- One key moves this part up 10 mm to block five drawers.
- Datums: cabinet underside, front face, right wall's inner face.
- It slides between a face 2.5 mm and a guide 6.1 mm behind the front. The guide has two upright slots, 3.6 mm wide, 15.5 mm from the wall, centred at heights 63.5 and 351.5 mm.
- The right-hand slides start 6.3 mm behind the front, centred at 63.5 mm and every 72 mm above. Middle rail: 24 mm high, 23 to 31 mm from the wall. Inner rail: 18 mm high, 25 to 33 mm from the wall. Both must pass when unlocked. The face is open in front of each slide, from 12 mm off the wall inwards and 16 mm above and below the slide's centre.
- Lock pin: 4 mm, 22.2 to 28.2 mm behind the front, 16 mm from the wall. It moves from height 412 to 422 mm, swinging 5 mm towards the wall.
- A front rail, 16 mm deep, has its underside at 398 mm.
- Shut drawers may stand out up to 1.8 mm.
- Pull on a locked drawer: 150 N.
- 2,000 a year, in damp vans.

One comb does the work of five bolts. I cut it by laser from 3 mm S235, bend it, tap two M3 holes, grind the bevels and zinc plate it, because powder would wear off in the slide.

The spine is 17 mm wide. Five teeth, 12 mm high, reach 11 mm inwards. Unlocked they stand 2 mm below the middle rails; raised 10 mm they cover the inner rails by 5 mm. With 150 N at a tooth's tip, its root sees 150 × 11 / 18 = 92 MPa. A 2 × 2 mm bevel on the back of each tooth pushes home a drawer that stands slightly out: at 1.8 mm out the rail's front is 6.3 − 1.8 = 4.5 mm behind the cabinet's front, and with the bar against the guide the bevel starts at 6.1 − 2 = 4.1 mm. A bevel only 1.2 mm deep would start at 4.9 mm, and the tooth would jam under the rail by 0.4 mm.

Near the top the bar steps back to reach the pin, and the step stays 1.5 mm below the front rail when raised. The head has a cross slot 4.3 mm high, open towards the wall, so the pin can swing sideways while it lifts. Screws in the tapped holes run in the guide's slots, and their heads in the face's openings.

The model, in CadQuery:

```python
"""Lock bar, unlocked. A comb with a tooth for each drawer. Its forked head rides on the lock pin.

x = 0 is the cabinet's middle, and the right wall's inner face lies at x = 207; y runs back from the front face, z up from the underside.
"""

import cadquery as cq

WIDTH = 416
HEIGHT = 434
SIDE = WIDTH / 2
SHEET = 1
STILE = 33
RAIL = 36  # height of the top and bottom front rails
LEVELS, PITCH, LOWEST = 5, 72, 39.5
LEVEL_Z = [LOWEST + PITCH * n for n in reversed(range(LEVELS))]
FRAME_X = SIDE - STILE - 1
MIDDLE_H = 24
SLIDE_Z = 24
CARRIER_T = 1.5
LOCK_X, LOCK_Z = SIDE - 17, HEIGHT - 17
LOCK_L = 20
DISC_T = 2
PIN_D = 4
THROW = 5
BAR_T, BAR_PLAY = 3, 0.3
BAR_Y = SHEET + CARRIER_T + BAR_PLAY
GUIDE_X = SIDE - SHEET - CARRIER_T
BAR_OUT, BAR_SPINE, BAR_IN = GUIDE_X - CARRIER_T, SIDE - 21, FRAME_X + 2
TOOTH_H, TOOTH_TOP = 12, SLIDE_Z - MIDDLE_H / 2 - 2  # unlocked
BEVEL_H, BEVEL_T = 2, 2  # pushes home a drawer that stands out by up to 2.2 mm
CRANK_Z = HEIGHT - RAIL - 2 * THROW - 1.5  # where the bar steps back to the lock pin
HEAD_Y = LOCK_L + DISC_T + 1
PRONG = 5
PEG_D = 3
PEG_X, PEG_Z = SIDE - 16.5, [LEVEL_Z[n] + SLIDE_Z - THROW for n in (0, -1)]

foot, pin_z = LEVEL_Z[-1] + TOOTH_TOP - TOOTH_H, LOCK_Z - THROW
slot, back = PIN_D + BAR_PLAY, BAR_Y + BAR_T
top = pin_z + slot / 2 + PRONG
depth = HEAD_Y + BAR_T

# Section of sheet with square bends of inside radius BAR_T
bar = (
    cq.Workplane("YZ", origin=(BAR_IN, 0, 0))
    .moveTo(HEAD_Y, top)
    .lineTo(HEAD_Y, CRANK_Z + BAR_T)
    .tangentArcPoint((HEAD_Y - BAR_T, CRANK_Z), relative=False)
    .lineTo(back + BAR_T, CRANK_Z)
    .tangentArcPoint((BAR_Y, CRANK_Z - 2 * BAR_T), relative=False)
    .lineTo(BAR_Y, foot)
    .lineTo(back, foot)
    .lineTo(back, CRANK_Z - 2 * BAR_T)
    .tangentArcPoint((back + BAR_T, CRANK_Z - BAR_T), relative=False)
    .lineTo(HEAD_Y - BAR_T, CRANK_Z - BAR_T)
    .tangentArcPoint((HEAD_Y + BAR_T, CRANK_Z + BAR_T), relative=False)
    .lineTo(HEAD_Y + BAR_T, top)
    .close()
    .extrude(BAR_OUT - BAR_IN)
)

# Gaps between the teeth
gaps = (
    cq.Workplane("XZ")
    .pushPoints([(BAR_IN, z + TOOTH_TOP + (PITCH - TOOTH_H) / 2) for z in LEVEL_Z])
    .rect(2 * (BAR_SPINE - BAR_IN), PITCH - TOOTH_H)
    .extrude(-depth)
    .edges("|Y")
    .fillet(BAR_T / 2)
)

# Fork and peg holes
holes = (
    cq.Workplane("XZ")
    .pushPoints([(BAR_OUT, pin_z)])
    .slot2D(2 * (BAR_OUT - LOCK_X + 1) + slot, slot)
    .pushPoints([(PEG_X, z) for z in PEG_Z])
    .circle(PEG_D / 2)
    .extrude(-depth)
)
bar = bar.cut(gaps).cut(holes)

# Corners of the teeth, foot and head
bar = (
    bar.edges("|Y")
    .edges("<X or >X")
    .filter(lambda e: abs(e.Length() - BAR_T) < 0.01)
    .fillet(1)
)

# Bevels on the teeth
for z in LEVEL_Z:
    bevel = (
        cq.Workplane("YZ", origin=(BAR_IN, back, z + TOOTH_TOP))
        .polyline([(0, 0), (-BEVEL_T, 0), (0, -BEVEL_H)])
        .close()
        .extrude(BAR_SPINE - BAR_T / 2 - BAR_IN)
    )
    bar = bar.cut(bevel)

result = bar
```
